Two of these set the stroke of a hand-driven grinder table, so we need 600 a year. Each is clamped anywhere along a 10 mm T-slot in the table's front by one M8 bolt, which is my datum.

A fixed steel finger, 14 wide, stands in the path. Its top is 4 above the bolt's axis and it reaches well below it. A sprung plunger, 17 below the axis, must meet it first and stand 6.5 proud. The spring is 16 across, 35 long as fitted, starts at 93 N and adds 58 N per mm. The plunger is 8 across, with a collar 16.1 across and 1.5 thick; its tail runs through the spring and meets the plug after 7 of travel. A plug M18 x 1.5, 8 long, closes the chamber.

Table, chuck and work weigh up to 245 kg, and the handwheel geared to them acts like 60 kg more. Strokes too fast for the spring will hit the body itself, and that must not swivel it on its single bolt. There is room for 35 below the axis and 31 above. Dust is constant.

The dog is a buffer first and a hard stop second. Over 6.5 mm the spring takes 93 x 6.5 + 58 x 6.5² / 2 = 1,830 N mm, or 1.8 J. That stops these 305 kg, handwheel included, from 0.11 m/s. After that the body's end face meets the finger.

That face is flat from 27 below the bolt to 8 above it, so the finger also bears level with the bolt. A hard blow may then slide the dog along its slot, but can't swivel it.

The block is milled from C45, 47 long, 39 high and 24 deep. One stepped bore takes everything from the rear: M18 x 1.5 for the plug, then 16.5, which is that thread's core and also clears the spring, and 8 through the front for the plunger. The front wall is 2.5 thick and holds the collar. Beside the thread 3 mm of steel remain, and between chamber and bolt hole 4.2.

The part in CadQuery (millimetres):

```python
"""Dog. Its face meets the stop finger, level with its bolt, before the plunger reaches the plug: a hard stop can't swivel it."""

import cadquery as cq

CLEAR = {3: 3.4, 4: 4.5, 5: 5.5, 6: 6.6, 8: 9, 10: 11, 12: 13.5}
DOG_L = 47
DOG_W = 24
PLUNGER_Z = -17
PLUNGER_D = 8
SPRING_FITTED = 35
DOG_PLUG_D, DOG_PLUG_PITCH, DOG_PLUG_L, PLUNGER_COLLAR = 18, 1.5, 8, 1.5

DOG_BOTTOM, DOG_THREAD = PLUNGER_Z - DOG_W / 2, DOG_PLUG_L + 2
DOG_CORE, DOG_BORE = DOG_PLUG_D - DOG_PLUG_PITCH, DOG_PLUG_L + SPRING_FITTED + PLUNGER_COLLAR

dog = (
    cq.Workplane("XY", origin=(0, 0, DOG_BOTTOM))
    .box(DOG_L, DOG_W, 10 - DOG_BOTTOM, centered=(True, True, False))
    .edges("|Y")
    .fillet(2)
    .cut(cq.Workplane("XZ").circle(CLEAR[8] / 2).extrude(DOG_W / 2, both=True))
)
for d, depth in ((PLUNGER_D, DOG_L), (DOG_CORE, DOG_BORE), (DOG_PLUG_D, DOG_THREAD)):
    dog = dog.cut(cq.Workplane("YZ", origin=(-DOG_L / 2, 0, PLUNGER_Z)).circle(d / 2).extrude(depth))

result = dog
```
